- Job: turns a hand knob's 300° into 30 mm of cutting height on a robotic mower.
- Datum: the spindle's axis, and heights above the ground with the cutter at its highest.
- Spindle: 10 mm, two flats 7.5 mm across from its lower end at 131 up to 150; M4 tapped in that end. It turns but stays at its height.
- Follower: two 4 mm steel pins on the lifting cup, one above the other at 162 and 154.5, pointing at the axis with their tips at radius 30. They go down 30 mm with the cup. Both stand at the front (-Y). At the highest cut the spindle's flats face left and right (±X), and turning it anticlockwise, seen from above, lowers the cup.
- Room: the cup's bore has radius 39, and a cable channel reaches in to 35. The motor's spinning top, of radius 34, comes up to 121.9. A retaining clip sits at 166.9.
- Loads: 22 N on the upper pin while lifting, of which 13 N is weight and the rest friction in the cup's guides; 75 N upward on the lower one when the guard rides on a hump.
- Dry, never greased again. 60,000 a year.

Steel pins will slide on this piece for years without grease, so it is moulded in acetal.

A helical ramp 3 mm thick runs between the two pins and guides the cup both ways, with about 0.4 mm of play. It climbs 30 mm in 300° and runs on 12° past each end. At radius 30 the slope is 30 / 157 = 0.19, or 10.8°. With a friction of 0.2, lifting against 22 N takes 22 × 0.030 × tan 22° = 0.27 N m.

The ramp reaches radius 33, so the pins overlap it by 3 mm, and the cable channel stays clear. Under the 75 N push, 10 mm of ramp sees about 75 × 3 / 15 = 15 MPa at its root.

A wall at radius 26 to 28.5 carries the ramp down to a 2.5 mm base at 123.5, which is 1.6 mm above the motor. Nothing lies under the ramp outside the wall, so the mould opens without slides. The hub has a flatted bore and a web for the M4 screw.

The part in FreeCAD (millimetres):

```python
"""Lift cam."""

import FreeCAD as App
import Part
from FreeCAD import Vector
from math import cos, hypot, radians, sin, tan

THIN = 2.5
RIB, DRAFT, RIB_DRAFT = 2, 1, 0.6
CLEAR = {2.9: 3.2, 3: 3.4, 3.5: 3.9, 4: 4.5, 4.2: 4.6}
CUT_HIGH = 60
CUT_LOW = 30
LIFT = CUT_HIGH - CUT_LOW
CAM_R = (26, 28.5, 33)
CAM_Z = 123.5
CAM_TURN = 300
RAMP_T = 3
FOLLOWER_Z, FOLLOWER_D, FOLLOWER_R = (162, 154.5), 4, (30, 50)  # a pin over the cam's ramp and one under it
SPINDLE_D, SPINDLE_FLATS, SPINDLE_Z = 10, 7.5, (131, 246)


def rect(x, y, wide, long):
    return [Vector(x + u * wide / 2, y + v * long / 2, 0) for u, v in ((1, -1), (1, 1), (-1, 1), (-1, -1))]


def around(radius, count, first=0):
    return [Vector(radius * cos(radians(first + 360 * k / count)), radius * sin(radians(first + 360 * k / count)), 0) for k in range(count)]


def contour(corners, z=0, inset=0):
    """A closed wire through anticlockwise corners, moved in by inset, at height z."""
    count, moved = len(corners), []
    for k, here in enumerate(corners):
        a = (here - corners[k - 1]).normalize()
        b = (corners[(k + 1) % count] - here).normalize()
        shift = inset / (1 + a.dot(b))
        moved.append(Vector(here.x - (a.y + b.y) * shift, here.y + (a.x + b.x) * shift, z))
    return Part.makePolygon(moved + [moved[0]])


def prism(corners, z0, z1, draft=DRAFT):
    """An outline that is true at z0 and narrows by the draft toward z1."""
    inset = abs(z1 - z0) * tan(radians(draft))
    return Part.makeLoft([contour(corners, z0), contour(corners, z1, inset)], True, True)


def peg(d, z0, z1, draft=DRAFT):
    """A round boss or hole, d across at z0, that narrows by the draft toward z1."""
    high = z1 - z0
    return Part.makeCone(d / 2, d / 2 - high * tan(radians(draft)), high, Vector(0, 0, z0))


def rib(a, b, z0, z1, thick=RIB):
    """A rib from a to b in plan, rooted at z0."""
    way = (b - a).normalize()
    side = Vector(way.y, -way.x, 0) * (thick / 2)
    return prism([a + side, b + side, b - side, a - side], z0, z1, RIB_DRAFT)


def flatted(d, across, z0, z1, draft):
    """A round shaft or hole with two flats, true at z0."""
    return peg(d, z0, z1, draft).common(prism(rect(0, 0, across, 2 * d), z0, z1, draft))


CAM_HUB = 150


def cam_sweep(section):
    """A helix of sections (radius, z) for the height of the ramp's top, which climbs LIFT in CAM_TURN degrees up to the pins at -Y, and runs on 12 degrees past each end."""
    slope = LIFT / radians(CAM_TURN) / FOLLOWER_R[0]
    top = FOLLOWER_Z[0] - FOLLOWER_D / 2 * hypot(1, slope) - 0.02
    wires = []
    for a in range(-CAM_TURN - 12, 13, 18):
        turn = radians(270 + a)
        points = [Vector(r * cos(turn), r * sin(turn), z) for r, z in section(top + LIFT * a / CAM_TURN)]
        wires.append(Part.makePolygon(points + [points[0]]))
    return Part.makeLoft(wires, True, False, False, 8)


def cam_section(z):
    inner, wall, outer = CAM_R
    lean = (z - CAM_Z) * tan(radians(RIB_DRAFT))
    return [(inner, CAM_Z), (wall, CAM_Z), (wall + lean, z - RAMP_T), (outer, z - RAMP_T), (outer, z), (inner + lean, z)]


inner = CAM_R[0]
cam = peg(2 * inner + 3, CAM_Z, CAM_Z + THIN)
cam = cam.fuse([cam_sweep(cam_section), peg(14.8, CAM_Z + 1, CAM_HUB, RIB_DRAFT)]).removeSplitter()
cam = cam.fuse([rib(start, end, CAM_Z + 1, CAM_Z + 8) for start, end in zip(around(6, 3, 30), around(inner + 1, 3, 30))]).removeSplitter()
cam = cam.cut([
    flatted(SPINDLE_D + 0.1, SPINDLE_FLATS + 0.1, SPINDLE_Z[0], CAM_HUB + 1, -RIB_DRAFT),
    peg(9, CAM_Z - 1, SPINDLE_Z[0] - THIN),
    Part.makeCylinder(CLEAR[4] / 2, CAM_HUB - CAM_Z, Vector(0, 0, CAM_Z)),
])

result = cam
Part.show(result)
```
